Two a year, please: the column between an ankle actuator's housing and the ankle joint of a powered leg.

Measured from the ankle axis, the housing's underside is 107 mm up. It has four M5 threads at 66 mm fore-and-aft by 18 mm across, and two 4 mm dowel holes 40 mm apart fore-and-aft. At the bottom the foot's fork has a gap of 24.2 mm, and its floor is 16 mm below the axis. The column carries two flanged plain bushes there: 17 mm outside, 9 mm long, flanges 1 mm thick. The foot turns 12 degrees toes up and 30 down. A rod runs parallel to the column, 55 mm behind it.

With 900 N on the forefoot and the rod pulling 2.4 kN, the pin presses up with 3.3 kN. A foot set down on its edge adds 27 N m of sideways tilt.

The pin's force runs up the column's axis, so this is mostly a strut; the sideways tilt sets its section. Two bush flanges and 0.2 mm of play in the 24.2 mm gap leave 22 mm for its width.

In side view it tapers from 50 mm under the flange to 28 mm at the eye, which clears the fork's floor by 2 mm. Pockets 9 mm deep from both sides leave a 4 mm web, 3.5 mm rims and a 3 mm middle rib. At their lower end the area is 311 mm² and the section modulus 818 mm³, so the stress is 3,300 / 311 + 27,000 / 818 = 44 MPa. That is low for 7075-T6.

The top flange is 76 x 32 x 6 mm. Its screws sit beside the column, so they go in from below. The piece is milled from plate from both sides, then drilled and reamed from the top; the 17 mm eye is chamfered for pressing in the bushes.

The part in CadQuery (millimetres):

```python
"""Lower shank."""

from math import acos, atan2, cos, degrees, hypot, radians, sin
import cadquery as cq

LOWER_SHANK = 155
LEAD_IN = 0.5
TIGHT = 0.02
SOLEPLATE_HALF, SOLEPLATE_W, SOLEPLATE, SHANK_FLANGE = 38, 32, 48, 6
SHANK_SCREWS, SHANK_DOWELS = (66, 18), 40
COLUMN_TOP, COLUMN_EYE, COLUMN_W, COLUMN_FILLET = 25, 14, 22, 3.5
POCKET_RIM, POCKET_RIB, POCKET_DEPTH, POCKET_ENDS = 3.5, 3, 9, (22, 92)
BUSH_D = 17
SCREW_CLEAR = 5.5
DOWEL_D, DOWEL_DEPTH = 4, 5


def turned(x, y, angle):
    a = radians(angle)
    return x * cos(a) - y * sin(a), x * sin(a) + y * cos(a)


def tangent(radius, point, side):
    """Where a line from the point touches a circle about the origin."""
    return turned(radius, 0, degrees(atan2(point[1], point[0]) + side * acos(radius / hypot(*point))))


COLUMN_END = LOWER_SHANK - SOLEPLATE
UNDER = COLUMN_END - SHANK_FLANGE


def column_half(y):
    return COLUMN_EYE + (COLUMN_TOP - COLUMN_EYE) * y / UNDER


def column():
    x, y = tangent(COLUMN_EYE, (COLUMN_TOP, UNDER), -1)
    return (
        cq.Workplane("XY")
        .workplane(offset=-COLUMN_W / 2)
        .moveTo(x, y)
        .lineTo(COLUMN_TOP, UNDER)
        .lineTo(SOLEPLATE_HALF, UNDER)
        .lineTo(SOLEPLATE_HALF, COLUMN_END)
        .lineTo(-SOLEPLATE_HALF, COLUMN_END)
        .lineTo(-SOLEPLATE_HALF, UNDER)
        .lineTo(-COLUMN_TOP, UNDER)
        .lineTo(-x, y)
        .threePointArc((0, -COLUMN_EYE), (x, y))
        .close()
        .extrude(COLUMN_W)
        .edges("|Z")
        .edges(cq.selectors.BoxSelector((-COLUMN_TOP - 1, UNDER - 1, -1), (COLUMN_TOP + 1, UNDER + 1, 1)))
        .fillet(COLUMN_FILLET)
    )


def column_pockets():
    low, high = POCKET_ENDS
    pocket = (
        cq.Workplane("XY")
        .workplane(offset=COLUMN_W / 2 - POCKET_DEPTH)
        .polyline([
            (POCKET_RIB / 2, low),
            (column_half(low) - POCKET_RIM, low),
            (column_half(high) - POCKET_RIM, high),
            (POCKET_RIB / 2, high),
        ])
        .close()
        .extrude(POCKET_DEPTH)
        .edges("|Z")
        .fillet(COLUMN_FILLET)
    )
    return pocket.mirror("YZ", union=True)


def dowel_hole():
    """A reamed hole with the deeper core and the point of its drill."""
    ream = DOWEL_D - TIGHT
    drill, depth = round(ream - 0.2, 1), DOWEL_DEPTH + 1
    return (
        cq.Workplane("XY", origin=(0, COLUMN_END, 0))
        .polyline([
            (0, 0),
            (ream / 2, 0),
            (ream / 2, -DOWEL_DEPTH),
            (drill / 2, -DOWEL_DEPTH),
            (drill / 2, -depth),
            (0, -depth - 0.3 * drill),
        ])
        .close()
        .revolve(360, (0, 0, 0), (0, 1, 0))
    )


flange = cq.Workplane("XY", origin=(0, COLUMN_END - SHANK_FLANGE / 2, 0)).box(2 * SOLEPLATE_HALF, SHANK_FLANGE, SOLEPLATE_W)
part = column().union(flange)

pockets = column_pockets()
part = part.cut(pockets).cut(pockets.mirror("XY"))

bore = cq.Workplane("XY").circle(BUSH_D / 2).extrude(COLUMN_W, both=True)
part = (
    part.cut(bore)
    .edges("%CIRCLE")
    .filter(lambda e: abs(e.radius() - BUSH_D / 2) < 0.01)
    .chamfer(LEAD_IN)
)

screws = (
    cq.Workplane("XZ", origin=(0, COLUMN_END, 0))
    .rarray(*SHANK_SCREWS, 2, 2)
    .circle(SCREW_CLEAR / 2)
    .extrude(SHANK_FLANGE)
)
part = part.cut(screws)
for side in (1, -1):
    part = part.cut(dowel_hole().translate((side * SHANK_DOWELS / 2, 0, 0)))

result = part
```
